- Job: set the distance between the inner rings of two ball bearings that carry a haptic arm's turret, so that a lock nut can clamp the pair without play.
- Datum: the middle of the bearing seat, a through bore of 36.99 mm, 30 mm long, in an aluminium 6061 housing.
- Bearings: 25 x 37 x 7, with 1.5 mm flanges that rest on the seat's two end faces. The inner rings measure 29 mm outside.
- Shaft: 24.99 mm, with a 1 mm lead-in. It goes in last, after both bearings and this part.
- The part turns with the shaft, 133° to and fro; the housing stands still.
- The pair carries a tipping moment of 6.4 Nm.
- Seat lengths vary a little from housing to housing.
- Indoors, 15 to 30 °C. Needed: 30 a year.

Each flanged bearing reaches 5.5 mm into the seat, so 30 - 11 = 19 mm remains between the inner rings. The spacer is turned to 19.1 mm, since facing can only shorten it, then faced to suit its own housing and bearings, because any error becomes play or preload. Each bearing's reach is measured with its inner ring pushed lightly inward, towards the spacer: at a bare 19 mm the bearings' own clearance would remain as play. The program draws the nominal 19 mm.

The body is 29 mm outside, so it touches the inner rings only. The bore is 25.1 mm, which slides over the shaft.

Nothing would hold the loose ring in line before the shaft arrives. A flange in the middle, 2 mm thick and 36.4 mm across, keeps it within 0.3 mm of centre, and the shaft's lead-in picks it up from there. In use that 0.3 mm keeps the flange off the housing.

Aluminium 6061 expands with the housing. A steel spacer would change the bearings' setting nearly three times as much per degree.

The part in build123d (millimetres):

```python
"""Turret spacer."""

from build123d import *

LEAD_IN = 0.3
TURRET_BEARING = (25, 37, 7, 40, 1.5)
SHOULDER_BEARING = (10, 22, 6, 25, 1.5)
SHIM_T = 0.5
SHIM_D = {4: 5.5, 6: 8, 8: 10, 10: 13, 25: 29}  # by bore: a shim touches the inner ring only
BASE_H = 76
BOSS_Z = 44
CHEEK_IN = 22
SECTOR_T = 10
BIG_Z = 7.7
SMALL_Z = -BIG_Z - 2 * SHOULDER_BEARING[4] - SHIM_T - SECTOR_T
LEVER_Z = -28
HUB_TOP = CHEEK_IN - SHIM_T - SHOULDER_BEARING[4]


def outline(points):
    """A polygon that faces up, whichever way its corners run."""
    points = [tuple(p) for p in points]
    if sum(a[0] * b[1] - a[1] * b[0] for a, b in zip(points, points[1:] + points[:1])) < 0:
        points.reverse()
    return Face(Wire.make_polygon(points))


def spun(profile, mode=Mode.ADD, at=Location()):
    """Revolves a list of (radius, z)."""
    add(at * Solid.revolve(Plane.XZ * outline(profile), 360, Axis.Z), mode=mode)


TURRET_SEAT_L = BASE_H - 2 - BOSS_Z
SPACERS = {"Shoulder": (SHOULDER_BEARING, HUB_TOP + BIG_Z), "Lever": (SHOULDER_BEARING, SMALL_Z + SECTOR_T - LEVER_Z), "Turret": (TURRET_BEARING, TURRET_SEAT_L)}
SPACER_PLAY, SPACER_FLANGE = 0.1, 2


def spacer_profile(bearing, seat_length):
    """The flange keeps it centred in the seat until the shaft is in."""
    r, half = SHIM_D[bearing[0]] / 2, seat_length / 2 - bearing[2] + bearing[4]
    side = [(r, -half), (r, -SPACER_FLANGE / 2), (bearing[1] / 2 - LEAD_IN, -SPACER_FLANGE / 2)]
    return side + [(x, -z) for x, z in side[::-1]]


def bearing_spacer(bearing, seat_length):
    profile, r = spacer_profile(bearing, seat_length), (bearing[0] + SPACER_PLAY) / 2
    with BuildPart() as spacer:
        spun([(r, profile[0][1]), *profile, (r, profile[-1][1])])
    return spacer.part


result = bearing_spacer(*SPACERS['Turret'])
```
